Two lugs on top of a mower's deck take the pins of the lifting cranks. The deck is only 3 mm steel and must not buckle under them. Quantity: 600 a year.

- Datum: the pin's axis and the middle of the crank's fork, whose gap is 30 mm.
- The deck's top is 73.5 mm below the pin. Its front lip is 156 mm ahead of it.
- The pin is 12 mm and turns in a bronze bush, 18.05 mm outside, pressed into the lug. The bush's collar stops 4 mm to one side of the middle.
- A 4 mm cross rib, 45 mm high, ends 4 mm inboard of the middle, right below the pin. It is welded to the lug.
- Inside the fork, a web ends 38 mm from the pin.
- Load at the highest cut: 670 N to the rear and 430 N up.
- Wet grass and dust.

The rearward pull is the awkward one: 670 N at 73.5 mm above the deck makes 49 N m, which a short lug would put into the thin plate as a sharp crease. So the lug stands on a foot 280 mm long. It tapers to toes 6 mm high, so that its stiffness fades out instead of stopping at a hard end. The front toe ends 16 mm before the lip.

Above the foot the plate narrows to 54 mm and runs into an eye of 18 mm radius, which leaves 9 mm round the bush and stays 20 mm clear of the web.

It is 8 mm S235, so one face meets the rib and the bush's collar centres it in the fork. A tab 24 mm long drops into a slot in the deck and places the lug for welding. The outline is laser cut and the eye reamed to 18 mm.

The model, in FreeCAD:

```python
"""Front lug."""

import math
import FreeCAD as App
import Part
from FreeCAD import Vector

SHEET = 3
THICK = 8
CUT, CUT_RANGE = 120, (20, 150)
LINK = 210
LINK_TOP_ANGLE = 10
EYE_R = 18
LIFT_SHAFT_AT = (535, 330)
BUSH_D = 18
TAB_LONG = 24
FRONT_LUG = (280, 54)
LUG_WAIST_H = 40
LUG_TOE_H = 6
DECK_TOP = CUT + 70


def polar(r, angle, about=(0, 0)):
    return about[0] + r * math.cos(math.radians(angle)), about[1] + r * math.sin(math.radians(angle))


def link_angle(cut):
    """How far the cranks' arms hang below level at that height of cut."""
    return math.degrees(math.asin(math.sin(math.radians(LINK_TOP_ANGLE)) + (CUT_RANGE[1] - cut) / LINK))


ARM_ANGLE = 180 + link_angle(CUT)
FRONT_HANG = polar(LINK, ARM_ANGLE, LIFT_SHAFT_AT)


def lug(height, foot, waist, t, hole):
    """Its long foot spreads the crank's pull along the deck, and its tab stands in a slot; its origin lies in its eye."""
    edge = [
        (TAB_LONG / 2, -height - SHEET),
        (TAB_LONG / 2, -height),
        (foot / 2, -height),
        (foot / 2, LUG_TOE_H - height),
        (waist / 2, LUG_WAIST_H - height),
        polar(EYE_R, 10),
    ]
    points = [Vector(-t / 2, y, z) for y, z in [(-y, z) for y, z in edge[::-1]] + edge]
    sides = Part.makePolygon(points)
    eye = Part.Arc(points[-1], Vector(-t / 2, 0, EYE_R), points[0]).toShape()
    plate = Part.Face(Part.Wire(sides.Edges + [eye])).extrude(Vector(t, 0, 0))

    # the two corners at the waist
    corners = [
        e for e in plate.Edges
        if abs(e.CenterOfMass.x) < 0.01
        and abs(abs(e.CenterOfMass.y) - waist / 2) < 0.01
        and abs(e.CenterOfMass.z - (LUG_WAIST_H - height)) < 0.01
    ]
    plate = plate.makeFillet(EYE_R, corners)

    return plate.cut(Part.makeCylinder(hole / 2, t + 2, Vector(-t / 2 - 1, 0, 0), Vector(1, 0, 0)))


result = lug(FRONT_HANG[1] - DECK_TOP, *FRONT_LUG, THICK, BUSH_D)
Part.show(result)
```
